A small oil cylinder tilts a robot's wrist. This crank passes its force to the wrist's trunnion. Datum: the outer face of the trunnion bearing's inner ring; distances run outward along the trunnion.

- Trunnion: an 18.04 mm driving square that ends 7.3 mm out, with an M8 thread in its end for a screw and a 24 × 2 mm washer.
- The crank must clamp the inner ring but not touch the bearing's outer shell, which starts at about 30 mm diameter.
- A fixed side plate stands 1.5 mm out.
- Cylinder's rod end: 10 mm bore, ball 9 mm wide, its middle 19.8 mm out.
- Crank radius 34 mm; swing ±70°.
- Force up to 2.4 kN, in both directions, without play.
- Oil and rubber dust about.
- 50 a year.

The rod end sits well outside the bearing, so the crank's pin hangs on one side only and is bent. I mill plate and pin from one block of 42CrMo4, so there is no joint to work loose.

A 29 mm boss, 2 mm high, presses on the inner ring alone and holds the 8 mm plate 0.5 mm off the side plate. The 18 mm square is broached and pressed on. At 2.4 kN × 34 mm = 81 N m its flanks see about 100 MPa. The washer is sunk 2.5 mm into the hub.

The pin stands on a 14 mm shoulder that reaches the ball's near face. Beyond it the pin is 10 mm thick, and an M5 screw in its end clamps the ball. That alone does not keep out play: the screw pulls with about 7 kN, and at a friction of 0.12 the ball's two faces hold 2 × 0.12 × 7 = 1.7 kN, not 2.4 kN. On a sliding pin of 9.97 mm the ball would shift 0.03 mm at each reversal at full force. So I have the pin ground to 10 k6 (10.001 to 10.010 mm). The ball's bore measures 9.992 to 10.000 mm, so it is always a press fit, by 0.001 to 0.018 mm. A 0.5 mm chamfer leads the ball on, and a long M5 stud with a nut draws it up to the shoulder before the screw goes in. At the shoulder, 2,400 N × 4.5 mm bends the drilled pin at about 120 MPa.

CAD program (build123d, mm):

```python
"""Pitch crank. Its pin is one piece with it; a screw clamps the rod end's ball against the pin's shoulder.
The origin lies on the trunnion's axis in the plate's inner face, 2 mm outside the brief's datum, and z runs outward.
PITCH_Y and CRANK_Y count from the wrist's middle, 42.2 mm inside that datum."""

import math
from build123d import *

PITCH = {3: 0.5, 4: 0.7, 5: 0.8, 6: 1, 8: 1.25, 10: 1.5, 12: 1.75, 16: 2, 20: 2.5}
PRESS = 0.005  # added to the pin, which is ground to k6: 0.001 to 0.010 over 10 mm
POINT = math.tan(math.radians(20)) / 2  # height of a drill's point for each mm of its diameter
PITCH_CRANK = 34
PITCH_Y = 62
CRANK_Y = 44.2
CRANK_T = 8
CRANK_SQUARE = 18
CRANK_BOSS = 2
CRANK_PIN = 10
BALL_W = 9
HUB_WASHER = (8.4, 24, 2)


def polar(radius, angle):
    return radius * math.cos(math.radians(angle)), radius * math.sin(math.radians(angle))


UP = (0, 0, 1)
AHEAD = (1, 0, 0)


def on(point, way=UP, x=None):
    """A place at point whose z looks along way."""
    return Plane(origin=point, z_dir=way, x_dir=x or (UP if abs(way[0]) > 1e-9 else AHEAD)).location


def spots(points, z=0, way=UP):
    return [on((x, y, z), way) for x, y in points]


def crank(radius, angle, x, z):
    dx, dz = polar(radius, angle)
    return x + dx, z + dz


FLIP = Rot(180, 0, 0)
ON_FLOOR = (Align.CENTER, Align.CENTER, Align.MIN)


def outline(corners, plane=Plane.XY):
    """A sketch through corners (x, y) or (x, y, radius)."""
    with BuildSketch(plane) as sketch:
        Polygon(*[c[:2] for c in corners], align=None)
        for x, y, radius in (c for c in corners if len(c) > 2):
            fillet(sketch.vertices().sort_by_distance((x, y, 0))[0], radius)
    return sketch.sketch


def half_section(*corners):
    """The section of a round piece through corners (diameter, z) or (diameter, z, chamfer)."""
    points = [Vector(c[0] / 2, c[1]) for c in corners]
    path = []
    for k, (corner, point) in enumerate(zip(corners, points)):
        beside = (points[k - 1], points[(k + 1) % len(points)])
        path += [point + (p - point).normalized() * corner[2] for p in beside] if len(corner) > 2 else [point]
    return outline([(p.X, p.Y) for p in path], Plane.XZ)


def sink(places, *corners):
    """Cuts a round form at each place."""
    with BuildPart() as cutter:
        revolve(half_section(*corners), Axis.Z)
    with Locations(*places):
        add(cutter.part, mode=Mode.SUBTRACT)


def counterbores(places, d, depth):
    sink(places, (0, 0), (d, 0), (d, -depth), (0, -depth))


def tapped(places, size, depth, pitch=None):
    """Blind threads, drilled three pitches deeper."""
    pitch = pitch or PITCH[size]
    core, floor = round(size - pitch + 0.01, 1), depth + 3 * pitch
    sink(places, (0, 0), (size, 0), (size, -depth), (core, -depth), (core, -floor), (0, -floor - POINT * core))


def bosses(places, d, height):
    with Locations(*places):
        Cylinder(d / 2, height, align=ON_FLOOR)


CRANK_GRIP = CRANK_T - HUB_WASHER[2] - 0.5
BALL_SEAT = PITCH_Y - BALL_W / 2 - CRANK_Y

hub, nose, pin_end = 18, 10, BALL_SEAT + BALL_W - 0.3
with BuildPart() as part:
    with BuildSketch():
        Circle(hub)
        with Locations((PITCH_CRANK, 0)):
            Circle(nose)
        flank = math.degrees(math.acos((hub - nose) / PITCH_CRANK))
        Polygon(polar(hub, -flank), crank(nose, -flank, PITCH_CRANK, 0), crank(nose, flank, PITCH_CRANK, 0), polar(hub, flank), align=None)
    extrude(amount=CRANK_T)
    bosses([FLIP], 29, CRANK_BOSS)
    bosses(spots([(PITCH_CRANK, 0)]), 14, BALL_SEAT)
    bosses(spots([(PITCH_CRANK, 0)]), CRANK_PIN + PRESS, pin_end)
    chamfer(part.edges().group_by(Axis.Z)[-1], 0.5)  # leads the ball on
    Box(CRANK_SQUARE, CRANK_SQUARE, 4 * CRANK_T, mode=Mode.SUBTRACT)
    counterbores([Pos(0, 0, CRANK_T)], 27, CRANK_T - CRANK_GRIP)
    tapped(spots([(PITCH_CRANK, 0)], pin_end), 5, 12)

result = part.part
```
